- Job: the floor of a quadcopter's body. It ties four arms together and carries the parts between them.
- Datum: midpoint of the four motors; x left, y aft, mm.
- Arms, 16 wide, lie on top at 45° to the axes. M3 screws at radii 12, 21.6 and 43 on each; the arms' roots meet at the datum. The screws run up into nuts in a clamp plate, 2.5 thick, on top of the arms.
- M3 posts, 5 in diameter, at (±14, -83), (±13, -29), (±17, 32.5) and (±14, 103).
- Video transmitter: four M3 on a 30.5 square about (0, 69); it needs air from below.
- Two upright camera plates, 2 thick, with tabs 8 long at (±10.5, -66).
- Two capacitors, 12.5 in diameter, lie side by side from y = 27 to 47, held by a 2.5 wide tie at y = 42.
- Cooling fins end 1 above the plate, from y = -47 to -23.5.
- Load: 34 N of lift at radius 200 on one arm; 3 kg carried below.
- Outdoors. 2,000 a year.

The worst load is one arm prying on its screws. With 34 N at radius 200, the inner screw's place takes 34 x 157 / 31 = 172 N and the outer screw pulls 206 N. Under a 7 mm washer that is about 7 N/mm², which phenolic laminate bears; the plate is 3 mm thick. It also insulates.

The plate alone has nothing to hold the 3 kg, so the load must hang from a carrier, yet to be designed, clamped under the heads of the post screws at (±13, -29) and (±17, 32.5). Even the whole lift of four arms, 4 x 34 = 136 N, puts less than 40 N on each. For the carrier these four screws must be changed from M3 x 8 to M3 x 10, which leaves 10 - 3 - 2 = 5 mm of thread in the posts. The carrier's designer is asked for 2 mm aluminium sheet, open round the heads of the arms' screws and under the fins' vent, and ending short of the capacitors' tie. It also needs legs longer than the load is deep, as the landing pads hold the plate only 7 mm above the ground. No load is flown without the carrier.

The plate is routed, so its hollows are rounded. It follows the arms out to radius 49, which covers the outer screws, and narrows to 33 mm fore and aft. The posts at (±17, 32.5) stand beside the arms and partly outside that strip, so a web fills the corner there. Lobes of 4 mm radius leave 2.4 mm round the transmitter's holes and at least 2.3 mm round the end posts', where the end hollows graze the lobes.

The camera slots are 8.2 x 2.5 mm, with reliefs in their corners so square tabs enter. Two 2 mm slots take the capacitors' tie. One triangular vent lies under the fins and two under the transmitter. Both ends are hollowed between their lobes.

The model, in CadQuery:

```python
"""Bottom plate. x and y are the brief's; z = 0 is the plate's underside."""

import math
import cadquery as cq

SIDES = (1, -1)
ARM_ANGLES = (135, 225, 45, 315)
ARM_W = 16
BOTTOM_T = 3
CHEEK_T = 2
M3_HOLE = 3.2
ARM_SCREW_RADII = (12, 43)
STACK_SQUARE = 30.5  # FPV board pattern, M3
STACK_RADIUS = STACK_SQUARE / math.sqrt(2)
EAR_REACH, EAR_R, WAIST_R = 49, 5, 15
CROTCH = ARM_W / math.sqrt(2)  # where the flanks of two arms meet
BODY_HALF, LOBE_R = 16.5, 4
NOSE_POST, FRONT_POST, MIDDLE_POST, TAIL_POST = (14, -83), (13, -29), (17, 32.5), (14, 103)
POSTS = [(s * x, y) for x, y in (NOSE_POST, FRONT_POST, MIDDLE_POST, TAIL_POST) for s in SIDES]  # the front and middle posts' screws also hold the load's carrier
NOSE_NOTCH, TAIL_NOTCH = 5.5, 4.5
VTX_Y = 69
CAMERA_W = 19
CAMERA_Y = -74.5
TAB_Y = -66
TAB_L = 8
TAB_RELIEF_R = 0.9
TAB_SLOT_L, TAB_SLOT_W = TAB_L + 0.2, CHEEK_T + 0.5  # they take sheet 0.15 over size and a camera 0.2 off its width
CHEEK_X = (CAMERA_W + CHEEK_T) / 2
CAP_TIE_Y = 42
TIE_SLOT_X = 11
TIE_SLOT_W = 2
TIE_W = 2.5


def polar(radius, angle):
    return radius * math.cos(math.radians(angle)), radius * math.sin(math.radians(angle))


def both_sides(half):
    """A closed outline from the points of its left half, nose to tail."""
    return half + [(-x, y) for x, y in reversed(half) if x]


def round_corners(plate, inside, outside):
    """Rounds every sharp corner of a plate's outline: inside ones for the cutter, outside ones for the hand."""
    # inside corners: where the lobes stand out of the body's straight sides
    plate = (
        plate.edges("|Z")
        .filter(lambda e: abs(abs(e.Center().x) - BODY_HALF) < 1e-3 and not -60 < e.Center().y < 46)
        .fillet(inside)
    )
    # outside corners: where the notches run into the end lobes
    return (
        plate.edges("|Z")
        .filter(lambda e: not NOSE_POST[1] - 1 < e.Center().y < TAIL_POST[1] + 1)
        .fillet(outside)
    )


def notch(plate, post, depth, lobe):
    """The hollow between a plate's two end lobes; it reaches so deep inside the line of their standoffs."""
    (x, y), way, touch = post, math.copysign(1, post[1]), lobe - 0.1
    radius = (x ** 2 + depth ** 2 - touch ** 2) / (2 * (touch + depth))
    bridge = cq.Workplane("XY").center(0, y).rect(2 * x, lobe).extrude(BOTTOM_T)
    hollow = cq.Workplane("XY").center(0, y + way * (radius - depth)).circle(radius).extrude(BOTTOM_T)
    return plate.union(bridge).cut(hollow)


def window(points, radius=1.6):
    return cq.Workplane("XY").polyline(points).close().extrude(BOTTOM_T).edges("|Z").fillet(radius)


def arm_holes():
    return [polar(r, a) for a in ARM_ANGLES for r in (*ARM_SCREW_RADII, STACK_RADIUS)]


def square(side, y=0):
    return [(sx * side / 2, y + sy * side / 2) for sy in SIDES for sx in SIDES]


def on_arm(angle, along, across):
    (x, y), (u, v) = polar(along, angle), polar(across, angle + 90)
    return x + u, y + v


def ear(angle):
    """The two corners of the ear that covers an arm's root."""
    return [on_arm(angle, EAR_REACH, s * ARM_W / 2) for s in (-1, 1)]


def round_at(plate, points, radius):
    """Rounds the corners at these points and at their mirror images."""
    return (
        plate.edges("|Z")
        .filter(lambda e: any(math.hypot(abs(e.Center().x) - x, e.Center().y - y) < 1e-3 for x, y in points))
        .fillet(radius)
    )


def tab_slot():
    """The slot for a camera plate's tab, with a relief for the cutter in each corner."""
    w, l, r = TAB_SLOT_W / 2, TAB_SLOT_L / 2, TAB_RELIEF_R
    return (
        cq.Workplane("XY")
        .moveTo(-w, l)
        .lineTo(w, l)
        .threePointArc((w + r, l - r), (w, l - 2 * r))
        .lineTo(w, -l + 2 * r)
        .threePointArc((w + r, -l + r), (w, -l))
        .lineTo(-w, -l)
        .threePointArc((-w - r, -l + r), (-w, -l + 2 * r))
        .lineTo(-w, l - 2 * r)
        .threePointArc((-w - r, l - r), (-w, l))
        .close()
        .extrude(BOTTOM_T)
    )


vents = [window([(-7, -24), (0, -37), (7, -24)])] + [window([(-8, y), (8, y), (0, y + 13)]) for y in (56, 72)]
throat, web = (BODY_HALF, -BODY_HALF - CROTCH), (BODY_HALF, ear(45)[1][1])

outline = both_sides([(BODY_HALF, NOSE_POST[1]), throat, *ear(-45), (CROTCH, 0), *ear(45), web, (BODY_HALF, TAIL_POST[1])])
part = cq.Workplane("XY").polyline(outline).close().extrude(BOTTOM_T)
part = round_at(part, ear(-45) + ear(45), EAR_R)
part = round_at(part, [(CROTCH, 0)], WAIST_R)
part = round_at(part, [throat, web], 4.5)

lobes = [(s * x, y) for x, y in (NOSE_POST, TAIL_POST, (STACK_SQUARE / 2 - 1, CAMERA_Y + 2)) for s in SIDES]
lobes += square(STACK_SQUARE, VTX_Y)
part = part.union(cq.Workplane("XY").pushPoints(lobes).circle(LOBE_R).extrude(BOTTOM_T))
part = notch(part, NOSE_POST, NOSE_NOTCH, LOBE_R)
part = notch(part, TAIL_POST, TAIL_NOTCH, LOBE_R)
part = round_corners(part, 2.2, 1)

for s in SIDES:
    part = part.cut(tab_slot().translate((s * CHEEK_X, TAB_Y, 0)))
part = part.cut(  # for the capacitors' tie
    cq.Workplane("XY")
    .pushPoints([(s * TIE_SLOT_X, CAP_TIE_Y) for s in SIDES])
    .slot2D(TIE_W + TIE_SLOT_W, TIE_SLOT_W, 90)
    .extrude(BOTTOM_T)
)
for vent in vents:
    part = part.cut(vent)

part = part.cut(
    cq.Workplane("XY")
    .pushPoints([*POSTS, *arm_holes(), *square(STACK_SQUARE, VTX_Y)])
    .circle(M3_HOLE / 2)
    .extrude(BOTTOM_T)
)

result = part
```
